Three hoops form the top of a drone's cage. This piece runs along one shoulder, ties them together, and comes down to the frame at nose and tail. Datum: cage centre, x sideways, y lengthwise, z from mid-rail, in mm.

- Hoops of 2 mm wire at y −100, 0 and 100. Their shoulders pass (145, 104) and slope down outward at 35°. The piece touches them from inside.
- Clips 4 long, bore 2.3, slide on from its ends round all corners.
- End fittings pivot about (66, ±172, 4.25) and can take any angle from 30° to 55° above level in that upright plane; steeper, they strike the sockets beside them, and flatter, a screw head. Each has a bore of 2.1, from 7.5 to 16.5 off the pivot.
- At the nose a lamp's upper corner reaches from (82, 17) to (85, 20.5) in the same plane; do not touch it.
- Knocks at 1 m/s from a 2.2 kg drone; it must spring back.
- Yearly need: 400.

Since the end fittings pivot, the angle of the legs is free between 30° and 55°, and the lamp decides it. At 50° the leg at the nose passes about 3 mm clear of the lamp's corner; at 45° only 1 mm would be left.

From there the rod turns at x 120, z 69, and rises inward along the cage to the shoulder. It then runs straight for most of the 240 mm between its two upper corners. Its centre is 2 mm inside the hoops' centres, so the wires touch and a clip can press them together. The corners lie beyond the outer clips.

It is one piece of 2 mm stainless 301 spring wire, bent cold, which suits the 2.1 mm bores and springs back until it is bent tighter than about 127 mm radius. The four bends have a 12 mm radius. Over a clip's length that is a rise of 4² / (8 × 12) = 0.17 mm, within the bore's 0.3 mm play.

The part in CadQuery (millimetres):

```python
"""Upper shoulder rod."""

from math import cos, radians, sin, tan
import cadquery as cq

ROD_D = 2
SHOULDER_BEND = 12
ROD_CHAMFER = 0.2
CAGE = 170
ROOF = 120
LONG_X = 66
SLOPE = 35
HOOP_Z = {1: 198, -1: 2}  # upper and lower half
LEG_ANGLE, LEG_KNEE = {1: 50, -1: 34}, {1: 120, -1: 115}
SOCKET_NOSE = 5
SOCKET_PIVOT = 3.5
EYE_OFFSET = 3
EYE_NECK = 7.5
RAIL_Z = 76.5
RAIL_T = 1.5


def polar(r, angle):
    return r * cos(radians(angle)), r * sin(radians(angle))


def shoulder_clip(half):
    """Middle of a hoop's shoulder, and the way out of the cage there."""
    x, z = (CAGE + ROOF) / 2, HOOP_Z[half] - half * (CAGE - ROOF) / 2 * tan(radians(SLOPE))
    return cq.Vector(x, 0, z), cq.Vector(sin(radians(SLOPE)), 0, half * cos(radians(SLOPE)))


def shoulder_path(half):
    at, out = shoulder_clip(half)
    run, y, pivot = at - out * ROD_D, CAGE + SOCKET_NOSE - EYE_OFFSET, half * (RAIL_T / 2 + SOCKET_PIVOT)
    dx, dz = polar(EYE_NECK, half * LEG_ANGLE[half])
    knee = pivot + (LEG_KNEE[half] - LONG_X) * dz / dx
    leg = [(LONG_X + dx, -y, pivot + dz), (LEG_KNEE[half], -y, knee), (run.x, -ROOF, run.z - RAIL_Z)]
    return leg + [(a, -b, c) for a, b, c in reversed(leg)]


points = shoulder_path(1)
radius = SHOULDER_BEND

path = cq.Wire.makePolygon([cq.Vector(*p) for p in points]).fillet(radius)
start = cq.Plane(origin=points[0], normal=cq.Vector(*points[1]) - cq.Vector(*points[0]))

result = (
    cq.Workplane(start)
    .circle(ROD_D / 2)
    .sweep(path)
    .faces("%PLANE")
    .edges()
    .chamfer(ROD_CHAMFER)
)
```
